A pallet truck's drive wheel needs a ring that carries its bonded polyurethane tyre, 250 mm outside, 80 mm wide and at least 16 mm thick, and that comes off over the motor. Measured from the tread's middle toward the motor, the hub offers a register of 196.02 mm js6 from -8 to 2, a face at 2 with six M8 threads on a 178 mm circle (35 N m), a 161 mm body beyond it, and 10 mm screw heads midway between the threads; on the way off, four studs with 13 mm nuts reach 91 mm radius at -14°, 14°, 195° and 223°, while on the other side a 190 mm flange lies at -15 to -8, a fixed 179 mm collar behind it, and a fixed 201 mm flange at -42. It carries 9,810 N, a 2,940 N side push at the floor and 335 N m, indoors; 1,000 a year.

The ring has to be stiff, and its lugs must hold the screws yet miss the studs. Ductile iron, sand cast and parted at the tread's middle, gives band and lugs in one piece.

- The tread is 210 mm, leaving 20 mm of tyre. A rib 10 mm wide and 2 mm high locks the tyre sideways.
- The 196 mm H7 bore sits 0.035 mm tight to 0.041 mm loose on the hub. At the loose end the screws hold by friction: 6 × 35 / (0.2 × 0.008) × 0.15 = 19.7 kN, twice the wheel load.
- Six lugs, 19 to 20 mm wide with their draft and 10.5 mm thick, reach in to 164 mm, clearing the 161 mm hub body. Between them the ring stays outside 95.5 mm radius, so the studs pass.
- The wall is 5 mm at the edges and at least 7 mm over the register.

The part in FreeCAD (millimetres):

```python
"""Wheel rim."""

import FreeCAD as App
import Part
from FreeCAD import Vector
from math import cos, radians, sin, tan

POCKET_DRAFT = 2
CAST_FILLET = 3
CLEAR = {4: 4.5, 5: 5.5, 6: 6.6, 8: 9}
HUB_Z = (-8, 41)
HUB_FLANGE_D = 196
HUB_FLANGE_Z = 2
WHEEL_SCREW_R, WHEEL_SCREWS = 89, 6
TYRE_W = 80
RIM_D, RIM_WALL, RIM_BAND_D = 210, 5, 191
ANCHOR_D, ANCHOR_W = 214, 10  # rib that locks the tyre sideways
RIM_LUG_W, RIM_LUG_BORE, RIM_LUG_Z, RIM_LUG_FACE_D = 20, 164, 12.5, 193
RIM_OUTSIDE = [(RIM_D, -TYRE_W / 2), (RIM_D, -ANCHOR_W / 2), (ANCHOR_D, -ANCHOR_W / 2, 0.5), (ANCHOR_D, ANCHOR_W / 2, 0.5), (RIM_D, ANCHOR_W / 2), (RIM_D, TYRE_W / 2)]
RIM_INSIDE = [(HUB_FLANGE_D, -TYRE_W / 4 - 5), (HUB_FLANGE_D, HUB_FLANGE_Z), (RIM_LUG_BORE, HUB_FLANGE_Z), (RIM_LUG_BORE, RIM_LUG_Z), (RIM_LUG_FACE_D, RIM_LUG_Z),
              (RIM_LUG_FACE_D, TYRE_W / 4)]
Z_AXIS = Vector(0, 0, 1)


def polar(r, angle):
    return r * cos(radians(angle)), r * sin(radians(angle))


LUG_ANGLES = [(k + 0.5) * 360 / WHEEL_SCREWS for k in range(WHEEL_SCREWS)]
TYRE_BOLTS = [polar(WHEEL_SCREW_R, a) for a in LUG_ANGLES]


def chamfered(outline):
    """The corners (diameter, z) of a closed turned outline, each chamfer replaced by its two ends."""
    corners = []
    for before, here, after in zip(outline[-1:] + outline, outline, outline[1:] + outline):
        if len(here) == 2:
            corners.append(here)
            continue
        for other in (before, after):
            way = Vector((other[0] - here[0]) / 2, 0, other[1] - here[1]).normalize() * here[2]
            corners.append((here[0] + 2 * way.x, here[1] + way.z))
    return corners


def turned(outside, inside=None):
    """The solid revolved about z. Both outlines run toward +z; without an inside the piece is solid."""
    inside = inside or [(0, outside[0][1]), (0, outside[-1][1])]
    points = [Vector(d / 2, 0, z) for d, z in chamfered(outside + inside[::-1])]
    section = Part.Face(Part.makePolygon(points + points[:1]))
    return section.revolve(Vector(0, 0, 0), Z_AXIS, 360)


def lug_outline(z):
    """The rounded outline of a lug at height z; its sides lean in by the draft."""
    radius = 2
    x0 = RIM_LUG_BORE / 2 - 2.5 + radius
    x1 = x0 + (RIM_D - RIM_LUG_BORE) / 2 - 2 * radius
    y = RIM_LUG_W / 2 - radius
    r = radius - z * tan(radians(POCKET_DRAFT))
    arcs = [Part.makeCircle(r, Vector(cx, cy, z), Z_AXIS, start, start + 90)
            for cx, cy, start in ((x1, y, 0), (x0, y, 90), (x0, -y, 180), (x1, -y, 270))]
    sides = [Part.makeLine(a.Vertexes[-1].Point, b.Vertexes[0].Point) for a, b in zip(arcs, arcs[1:] + arcs[:1])]
    return Part.Wire([edge for pair in zip(arcs, sides) for edge in pair])


def rim_blank():
    """The rim with its tread turned: a band inside for the hub's flange, and six lugs."""
    lean, edge = tan(radians(POCKET_DRAFT)), TYRE_W / 2

    def rim_in(z):
        return RIM_D - 2 * RIM_WALL - 2 * (edge - abs(z)) * lean, z

    def band(z):
        return RIM_BAND_D + 2 * abs(z) * lean, z

    roots = [rim_in(HUB_FLANGE_Z + 9), rim_in(HUB_Z[0] - 7)]
    inside = [rim_in(-edge), roots[1], band(HUB_Z[0]), band(0), band(HUB_FLANGE_Z + 2), roots[0], rim_in(edge)]
    ring = turned(RIM_OUTSIDE, inside)
    root_edges = [e for e in ring.Edges if any(all(abs(v.Z - z) < 1e-4 for v in e.Vertexes) for d, z in roots)]
    ring = ring.makeFillet(CAST_FILLET, root_edges)

    lug = Part.makeLoft([lug_outline(0), lug_outline(RIM_LUG_Z + 2)], True, True)
    return ring.fuse([lug.rotated(Vector(0, 0, 0), Z_AXIS, a) for a in LUG_ANGLES]).removeSplitter()


rim = rim_blank().cut(turned(RIM_INSIDE))
holes = [Part.makeCylinder(CLEAR[8] / 2, TYRE_W, Vector(x, y, -TYRE_W / 2)) for x, y in TYRE_BOLTS]
rim = rim.cut(holes).removeSplitter()

result = rim
Part.show(result)
```
